Datum: centre of the outlet face, z toward the inlet.
- Job: the duct and motor mount of a 60 mm axial fan running at 16,000 rpm.
- Mounting: 60 x 60 x 38 mm overall, four 4.5 mm holes on a 50 mm square. Snap hooks grip 4 mm of material at each hole.
- Impeller: five blades, tip radius 28.3 mm, from z = 20 to 36. Its 34 mm hub starts at z = 12.5. It turns counter-clockwise, seen from the inlet.
- Bearing tube: brass, 11 mm across, from z = 3 up, with a 10 mm groove at z = 5 to 7. It must stay true and fast. The shaft's end and a 6 mm clip turn below it, down to z = 1.
- Driver board: 30 mm across, rests round the tube at z = 8.5. Four 1.1 mm leads leave through the side y = -30 near x = -16.
- A 29.5 mm label closes the motor at the outlet.
- The air should leave without swirl.
- Inlet air to 40 °C; V-0; 500,000 a year.

The rotor shakes its mount at 16,000 / 60 = 267 times a second, so stiffness comes first. I mould the frame in a flame-retardant V-0 grade of PBT-GF30 round the brass tube, whose groove locks it lengthwise. Eight ribs, 1.5 mm thick, brace the 2 mm motor floor, to keep the motor's rocking frequency well above its speed.

Nine vanes carry the motor base and take out the swirl. Nine shares no factor with the five blades, so their pulses don't coincide. Seen along the axis the vanes do not overlap, and the two mould halves meet along them without cores in between.

The bore is 28.7 mm in radius at the throat and opens slightly toward the inlet, leaving 0.55 to 0.7 mm at the blade tips up to the inlet's flare. Both ends flare into the corners. Four side cores form the barrel between the 4 mm flanges. It is only 1.0 to 1.3 mm thick at the four flats; between them two rings of ribs stiffen it. A notch in the base and a window in the barrel let the leads out.

The part in CadQuery (millimetres):

```python
"""Fan frame. The outlet face lies at z = 6 here, so every height is 6 mm more than in the brief."""

import math
import cadquery as cq

DRAFT = 0.6
FAN, FAN_DEPTH, FAN_CORNER, FLANGE = 60, 38, 3.5, 4
HOLE_PITCH, HOLE_D = 50, 4.5
RIM_HEIGHT = 6
OUTLET = RIM_HEIGHT
INLET = RIM_HEIGHT + FAN_DEPTH
BORE_R, MOUTH_R, BARREL_R, RIB_R, RIB_LEVELS = 28.7, 31.8, 30.6, 31.8, (24.5, 33)
THROAT = 11  # where the outlet's flare begins
HUB_R, BASE_TOP, BASE_WALL, LABEL_SUNK = 17, 17.5, 2.2, 0.2
CLIP_ROOM_R = 7.5
BASE_RIBS, BASE_RIB_T, BASE_RIB_TOP = 8, 1.5, 12.8  # keep the motor's rocking mode well above its speed
VANES, VANE_LINE = 9, [(16, 99), (22.5, 70), (29.5, 54)]  # trailing edge: radius, angle
VANE_ROWS = [(OUTLET, 0, 1.4), (THROAT, 0, 1.7), (14.5, -4, 1.9), (BASE_TOP - 0.3, -11, 1.7)]
LEAD_ANGLE, LEAD_NOTCH = -125, 9
TUBE_BOTTOM = 9
TUBE_D = 10
TUBE_FOOT_D = 11
TUBE_GROOVE = (2, 4)
BOARD_Z = 14.5
HUB_LABEL_D = 29.5


def polar(r, angle):
    return r * math.cos(math.radians(angle)), r * math.sin(math.radians(angle))


def level(z):
    return cq.Workplane("XY", origin=(0, 0, z))


def turned(points):
    """Revolves a profile of (radius, z)."""
    return cq.Workplane("XZ").polyline(points).close().revolve(360, (0, 0, 0), (0, 1, 0))


def lofted(wires):
    return cq.Workplane(obj=cq.Solid.makeLoft(wires, True))


def around(part, count, start=0):
    """Copies of a part, turned about the z axis."""
    return cq.Workplane("XY").polarArray(0, start, 360, count).eachpoint(lambda loc: part.val().moved(loc))


def between(z, first, second):
    """The level outline between two arcs, each through three points of (radius, angle)."""
    a, b = ([polar(*point) for point in line] for line in (first, second))
    return level(z).moveTo(*a[0]).threePointArc(a[1], a[2]).lineTo(*b[2]).threePointArc(b[1], b[0]).close().val()


def beside(line, distance, turn=0):
    return [(r, angle + turn + math.degrees(distance / r)) for r, angle in line]


def duct():
    """The air passage: a bore that flares into the corners at both ends."""
    rows = [(OUTLET, MOUTH_R, 29.1), (THROAT, BORE_R, 29), (INLET - FLANGE, BORE_R + 0.3, 29.05), (INLET, MOUTH_R, 29.1)]  # z, radius, half width
    bore = turned([(0, OUTLET), *((r, z) for z, r, _ in rows), (0, INLET)])
    return bore.intersect(lofted([level(z).rect(2 * h, 2 * h).val() for z, _, h in rows]))


def spool():
    """Both flanges and the ribbed barrel, before they are cut square."""
    low, high = OUTLET + FLANGE, INLET - FLANGE
    ribs = [(r, z + dz) for z in RIB_LEVELS for r, dz in ((BARREL_R, -0.9), (RIB_R, -0.6), (RIB_R, 0.6), (BARREL_R, 0.9))]
    return turned([(0, OUTLET), (43, OUTLET), (43, low - 0.2), (32, low), (BARREL_R, low + 3), *ribs,
                   (BARREL_R, high - 3), (32, high), (43, high + 0.2), (43, INLET), (0, INLET)])


def lead_notch():
    return (
        level(OUTLET)
        .moveTo(11.5, -LEAD_NOTCH / 2)
        .rect(24 - 11.5, LEAD_NOTCH, centered=False)
        .extrude(3.4, taper=3)
        .rotate((0, 0, 0), (0, 0, 1), LEAD_ANGLE)
    )


def lead_window():
    return (
        cq.Workplane("ZX", origin=(0, -FAN / 2, 0))
        .moveTo(THROAT - 0.5, -19.5)
        .rect(3.5, 6, centered=False)
        .extrude(9, taper=1)
    )


def under_vane():
    """The room below one vane, which the lower mould half forms."""
    top, lean, _ = VANE_ROWS[-1]
    return lofted([between(z, beside(VANE_LINE, -1.1 - 0.1 * (top - z), lean), beside(VANE_LINE, 0, turn)) for z, turn, _ in VANE_ROWS[1:]])


# under each vane the draft of base and bore runs the other way
hub_land, bore_land = (
    turned([(r - 0.4 * way, THROAT), (r, THROAT), (r + 0.08 * way, BASE_TOP), (r - 0.4 * way, BASE_TOP)])
    for r, way in ((HUB_R + 0.03, 1), (BORE_R - 0.03, -1))
)
lands = hub_land.union(bore_land).intersect(under_vane())

vane = lofted([between(z, beside(VANE_LINE, -w / 2, turn), beside(VANE_LINE, w / 2, turn)) for z, turn, w in VANE_ROWS])

corner_rib = (
    cq.Workplane("YZ", origin=(BARREL_R - 0.5, 0, 0))
    .moveTo(-0.7, OUTLET + FLANGE)
    .rect(1.4, FAN_DEPTH - 2 * FLANGE, centered=False)
    .extrude(2.3)
)

base_rib = (
    level(OUTLET + 1)
    .moveTo(TUBE_FOOT_D / 2 + 1, -BASE_RIB_T / 2)
    .rect(HUB_R - 1 - (TUBE_FOOT_D / 2 + 1), BASE_RIB_T, centered=False)
    .extrude(BASE_RIB_TOP - OUTLET - 1, taper=DRAFT)
    .cut(level(OUTLET).circle(CLIP_ROOM_R + 0.5).extrude(TUBE_BOTTOM + 1 - OUTLET))
)

frame = (
    spool()
    .intersect(level(OUTLET).rect(FAN, FAN).extrude(FAN_DEPTH).edges("|Z").fillet(FAN_CORNER))
    .union(around(corner_rib, 4, 45))
    .cut(duct())
    .copyWorkplane(level(INLET))
    .rarray(HOLE_PITCH, HOLE_PITCH, 2, 2)
    .hole(HOLE_D)
)

# Motor base, moulded round the bearing tube
floor, tube, groove = OUTLET + BASE_WALL, TUBE_FOOT_D / 2, [TUBE_BOTTOM + z for z in TUBE_GROOVE]
recess, sunk = HUB_LABEL_D / 2 + 0.4, OUTLET + LABEL_SUNK
base = turned([
    (CLIP_ROOM_R + 0.1, sunk), (recess, sunk), (recess, OUTLET), (HUB_R - 0.1, OUTLET), (HUB_R, THROAT), (HUB_R - 0.07, BASE_TOP), (HUB_R - 1.5, BASE_TOP),
    (HUB_R - 2, floor), (9.6, floor), (9.5, TUBE_BOTTOM + BASE_WALL), (7.5, TUBE_BOTTOM + BASE_WALL), (7, BOARD_Z), (tube, BOARD_Z), (tube, groove[1]),
    (TUBE_D / 2, groove[1]), (TUBE_D / 2, groove[0]), (tube, groove[0]), (tube, TUBE_BOTTOM), (CLIP_ROOM_R, TUBE_BOTTOM),
])

frame = (
    frame.union(base)
    .union(around(vane, VANES))
    .union(around(lands, VANES))
    .union(around(base_rib, BASE_RIBS, LEAD_ANGLE + 180 / BASE_RIBS))
    .cut(lead_notch())
    .cut(lead_window())
)

result = frame
```
